Visitors see this piece first: an upright stick that turns at 60 to 600 rpm and rubs inside a loop of string to sound a drum. Datum: its foot, z up.

The foot stands in a brass sleeve, 9 mm bore, 11.96 mm outside and 24 mm long, which a socket grips over its full length. The string is 0.6 mm thick and comes level from the drum at z = 44. Its loop has to stay near that height, also after it has hung slack. The string pulls with 0.5 to 5 N in play and 12 N at worst. The rubbing place is coated with melted rosin, which must stick and be renewable. The motor runs on 0.05 N m, so the radius to the string's middle, times 12 N, should come to no more than about that. The top may reach z = 194, and the turning should be seen from across a room. We need 12 a year, plus whatever wears out.

Rosin holds on bare wood, so the stick is an oak dowel, 12 mm across, turned and left without finish. At 194 mm long it shows 170 mm above its sleeve. It is round, so whether its grain shows the turning across a room must be tested.

The torque limit sets the neck: 0.05 N m / 12 N gives a radius of 4.2 mm. I turn it to 7.4 mm across: 3.7 mm, 0.2 mm of rosin and half the string make 4.2 mm.

The neck runs from z = 39.5 to 44.3. The string comes from slightly above its middle and tends to climb, so the upper shoulder is square and stops it. Below, a 3 mm cone leads a loop that has sunk back up into the neck when the string tightens.

The foot is an 8.9 mm tenon, 24 mm long, with 0.05 mm all round for glue. Bending is highest at its root: 12 N x 18 mm over 69 mm³ makes 3 MPa, far below what oak bears.

The model, in CadQuery:

```python
"""Stick."""

import cadquery as cq

SOCKET_DEEP = 24
TENON_D = 8.9
STICK_D, STICK_L, STICK_EDGE = 12, 194, 0.8
NECK_D = 7.4
NECK_CONE = 36.5
NECK_FROM = 39.5
NECK_TO = 44.3


def turned(points):
    """A solid of revolution about z through (radius, z) points."""
    return cq.Workplane("XZ").polyline(points).close().revolve(360, (0, 0), (0, 1))


r = STICK_D / 2

result = turned([
    (0, 0),
    (TENON_D / 2 - STICK_EDGE, 0),
    (TENON_D / 2, STICK_EDGE),
    (TENON_D / 2, SOCKET_DEEP),
    (r, SOCKET_DEEP),
    (r, NECK_CONE),
    (NECK_D / 2, NECK_FROM),
    (NECK_D / 2, NECK_TO),
    (r, NECK_TO),
    (r, STICK_L - STICK_EDGE),
    (r - STICK_EDGE, STICK_L),
    (0, STICK_L),
])
```
